- Front plate of a welded mast. It carries two guide rails and a gear rack for a lifting carriage.
- Datum: the mast's middle line and the plate's lower end. A cap lies across the mast at 2,250.
- Rails: at x ±103, each with 28 M8 screws at 80, the first at 58. They stand on welded pads 38.1 wide.
- Rack: 16 M8 screws at x 55, pitch 127.2, the first at 183. It stands on a welded pad too, 25.4 wide.
- Side covers screw on from behind: six M5 each at x ±117, pitch 400, the first at 121.
- Behind it, the mast's channel has its side walls centred at x ±86.
- Each guide block, 70 long, pulls or pushes with 3 kN, and with about 12 kN when the mast hits its end stop.
- Yearly need: 60.

The rails stand 17 mm outside the channel's walls, so a block's pull bends the plate: at worst 12,000 × 17 = 204 N m over 70 mm of length. At 12.7 mm thick the section is 70 × 12.7² / 6 = 1,882 mm³, which gives 108 MPa; S235 yields at 235. The same thickness holds nearly 12 mm of M8 thread, with no nuts behind the plate.

The plate is 254 wide. That leaves 5 mm beyond each rail's pad for its weld.

Its outline is laser cut from S235 and stays as cut, because the pads take the machining. The holes are drilled. The order of tapping matters. The M5 holes lie under the rails' pads, so they are drilled and tapped first. The M8 holes are drilled and tapped through the pads once the mast is welded, and so line up with them.

CAD program (FreeCAD, mm):

```python
"""Mast face."""

from math import pi
import FreeCAD as App
import Part
from FreeCAD import Vector


def row(count, pitch, middle=0):
    return [middle + pitch * (k - (count - 1) / 2) for k in range(count)]


def grid(xs, ys):
    return [(x, y) for x in xs for y in ys]


def both(v, middle=0):
    return [middle - v, middle + v]


T10 = 9.53
T13 = 12.7
T19 = 19.05
T25 = 25.4
FACED = 18.6  # T19 plate with one face ground flat, as the datum of its weldment
SEAT, RING_SEAT = 17.5, 16.5  # what is left of a T19 plate under a sunk seat: for a reducer or the mast, for the slewing ring
RING_SPOT = T19 - RING_SEAT
RIB_H = 151
DRUM_Z = T25 + T10
DECK_Z = DRUM_Z + RIB_H
SLEW_H = 57
SLEW_Z = DECK_Z + RING_SEAT
TABLE_Z = SLEW_Z + SLEW_H - RING_SPOT
FOOT_Z = TABLE_Z + SEAT
MAST_Z, MAST_H = FOOT_Z + FACED, 2250
FACE_W = 254
RAIL_X = 103
RAIL_MIDDLE = 1138
RAIL_HOLES = row(28, 80)
STRIP_MIDDLE = 1121
STRIP_SCREW_X, STRIP_HOLES = 117, row(6, 400)
CARRIAGE_Z = MAST_Z + 958
LIFT_MODULE = 3
LIFT_TEETH = 20
LIFT_AT = (8, 283)
TOOTH = pi * LIFT_MODULE
RACK_TEETH = 216
RACK_HOLE_IN = 17
RACK_L = RACK_TEETH * TOOTH
RACK_X = LIFT_AT[0] + LIFT_MODULE * LIFT_TEETH / 2  # pitch line
RACK_HOLES = row(16, RACK_L / 16)
RACK_MIDDLE = CARRIAGE_Z - MAST_Z + LIFT_AT[1] - 11 * TOOTH
RACK_SCREWS = [RACK_MIDDLE + y for y in RACK_HOLES]


def through(shape, points, d):
    return shape.cut([Part.makeCylinder(d / 2, T13 + 2, Vector(x, y, -1)) for x, y in points])


FACE_RAIL_HOLES = grid(both(RAIL_X), [RAIL_MIDDLE + y for y in RAIL_HOLES])
FACE_RACK_HOLES = grid([RACK_X + RACK_HOLE_IN], RACK_SCREWS)
FACE_STRIP_HOLES = grid(both(STRIP_SCREW_X), [STRIP_MIDDLE + y for y in STRIP_HOLES])

face = Part.makeBox(FACE_W, MAST_H, T13, Vector(-FACE_W / 2, 0, 0))
face = through(face, FACE_RAIL_HOLES + FACE_RACK_HOLES, 8)
face = through(face, FACE_STRIP_HOLES, 5)

result = face
Part.show(result)
```
